Under the hub of a camera multirotor, a column carries the camera head. On top of the column goes a plate for the crew's radio boxes.

Datum: the column's upright axis, x to the side, y fore and aft.
- Four column posts end under the plate at x ±17, y ±48 mm. M3 screws from brackets above pass through the plate into them, so the head's weight passes through the plate without bending it. These brackets are 6 mm thick and stand on the plate from x -57 to 57, centred on the posts.
- Two more brackets stand on it and take M3 screws from below at x ±51, y ±104.
- Two radio boxes, each 50 mm wide, 300 g together, hang under the plate on straps, one box on each side.
- A 22 mm nut on the axis, 54 mm below, must be reachable from above.
- Propellers sweep beyond 240 mm from the axis.
- Lightness matters; radio signals should pass. 60 a year.

The plate carries only 300 g, since the head's load goes through it from bracket to post. That allows 1.5 mm phenolic laminate. It is light, doesn't shield the radios and is routed in one go with all its openings.

The boxes set the width. Strap slots, 48 x 4 mm, lie at x 38 and 99 on each side, with 57 mm between them for a 50 mm box. The brackets on the posts cover the last 6 mm of each inner slot, from y 45 to 51. That leaves 42 mm open, so the straps may be up to 40 mm wide. The edge at x 105 leaves 4 mm outside the outer slots. The length of 232 mm covers the bracket screws at y 104 with 12 mm to spare. Large arcs take off the corners, where nothing is fixed.

A 60 x 78 mm window in the middle gives a spanner its way to the nut. Two more, 84 x 38 mm, save weight. Between the windows stand bridges 18 mm wide, with the post screws on their centre lines.

The part in CadQuery (millimetres):

```python
"""Accessory plate."""

import cadquery as cq

THIN = 1.5
M3_CLEAR = 3.4
HANGER_Y = 107
RAIL_BRACKET_T = 6
RAIL_BRACKET_SCREW_X = 51
RAIL_BRACKET_Y = HANGER_Y - RAIL_BRACKET_T / 2
COLUMN_POST_X, COLUMN_POST_Y = 17, 48
COLUMN_POSTS = [(sx * COLUMN_POST_X, sy * COLUMN_POST_Y) for sx in (-1, 1) for sy in (-1, 1)]
ACCESSORY_X, ACCESSORY_Y, ACCESSORY_FLATS, ACCESSORY_CORNER_R = 105, 116, (52, 60), 150
ACCESSORY_SLOT, ACCESSORY_SLOTS = (48, 4), [(x, y) for x in (-99, -38, 38, 99) for y in (-27, 27)]
ACCESSORY_WINDOWS = [(0, (60, 78)), (-76, (84, 38)), (76, (84, 38))]  # y and size

flat_x, flat_y = ACCESSORY_FLATS

plate = (
    cq.Workplane("XY")
    .moveTo(-flat_x, ACCESSORY_Y)
    .lineTo(flat_x, ACCESSORY_Y)
    .radiusArc((ACCESSORY_X, flat_y), ACCESSORY_CORNER_R)
    .lineTo(ACCESSORY_X, -flat_y)
    .radiusArc((flat_x, -ACCESSORY_Y), ACCESSORY_CORNER_R)
    .lineTo(-flat_x, -ACCESSORY_Y)
    .radiusArc((-ACCESSORY_X, -flat_y), ACCESSORY_CORNER_R)
    .lineTo(-ACCESSORY_X, flat_y)
    .radiusArc((-flat_x, ACCESSORY_Y), ACCESSORY_CORNER_R)
    .close()
    .extrude(THIN)
    .edges("|Z")
    .fillet(6)
)

for y, size in ACCESSORY_WINDOWS:
    window = cq.Workplane("XY").center(0, y).rect(*size).extrude(THIN).edges("|Z").fillet(8)
    plate = plate.cut(window)

result = (
    plate.faces(">Z")
    .workplane(origin=(0, 0, 0))
    .pushPoints(ACCESSORY_SLOTS)
    .slot2D(*ACCESSORY_SLOT, 90)
    .cutThruAll()
    .faces(">Z")
    .workplane(origin=(0, 0, 0))
    .pushPoints(COLUMN_POSTS + [(sx * RAIL_BRACKET_SCREW_X, sy * RAIL_BRACKET_Y) for sx in (-1, 1) for sy in (-1, 1)])
    .hole(M3_CLEAR)
)
```
